We need the hub that joins a blade carrier to its motor shaft on a mowing robot: two per robot, 80 a year.

Heights are measured down from the motor's face. The shaft is 15 in diameter and ends at 34, with an M10 thread in its end and a flat from 15 to 27 down, 6.8 from the axis. Fixed steel surrounds the shaft down to 11.

The carrier is a bar 4.76 thick whose upper face must lie at 50. It has a 20.3 hole in the middle and 9 holes 23 to either side.

It turns at 3,600 rpm. The motor drives and brakes with up to 2.4 N m. Two knives pull outward with 2.5 kN each and normally balance, but stones knock them about. The surroundings are wet grass, and the hub must come off with hand tools.

Running true at 3,600 rpm asks for a bore, a spigot and a face on one axis, so the hub is turned from C45 bar and zinc-plated.

The 15 bore ends in a shoulder at 34. An M10 bolt from below, through an 11 hole, draws that shoulder against the shaft's tip. This fixes the carrier's height without adjustment.

A 20 spigot, as deep as the carrier is thick, centres the bar. The flange is 66 across and 10 thick, and two M8 screws are tapped into it.

An M6 set screw at 21 bears on the shaft's flat and takes the torque both ways. Its 4 wide tip has a lever of at most 2, so it sees 2.4 N m / 2 mm = 1.2 kN or more. The body is 32 in diameter, so the wall is 8.5 thick, and the 8 long screw sits below the surface where grass can't catch it. The hub starts at 14, 3 clear of the fixed steel.

The model, in CadQuery:

```python
"""Blade hub."""

import cadquery as cq

T5 = 4.76
BLADE_SCREWS = 46
BLADE_DROPS = (50, 38)
SHAFT_TIP = -34

BLADE_PINS = [(k * BLADE_SCREWS / 2, 0) for k in (-1, 1)]
SET_SCREW_Z = -21

# z = 0 is the motor's face, and the flange's face lies drop below it.
drop = BLADE_DROPS[0]

spigot = (
    cq.Workplane("XY", origin=(0, 0, -drop - T5))
    .circle(20 / 2)
    .extrude(T5)
    .faces("<Z")
    .edges()
    .chamfer(0.5)
)
flange = (
    cq.Workplane("XY", origin=(0, 0, -drop))
    .circle(66 / 2)
    .extrude(10)
    .faces("<Z or >Z")
    .edges()
    .chamfer(0.5)
    .cut(
        cq.Workplane("XY", origin=(0, 0, -drop))
        .pushPoints(BLADE_PINS)
        .circle(8 / 2)
        .extrude(10)
    )
)
boss = (
    cq.Workplane("XY", origin=(0, 0, 10 - drop))
    .circle(32 / 2)
    .extrude(-14 - (10 - drop))
    .faces(">Z")
    .edges()
    .chamfer(1)
)

hub = (
    flange.union(spigot)
    .union(boss)
    .faces(">Z")
    .workplane()
    .cboreHole(11, 15, -14 - SHAFT_TIP)
    .faces(">Z")
    .edges(cq.selectors.RadiusNthSelector(0))
    .chamfer(0.5)
)

set_screw = cq.Workplane("XZ").center(0, SET_SCREW_Z).circle(6 / 2).extrude(-17)

result = hub.cut(set_screw)
```
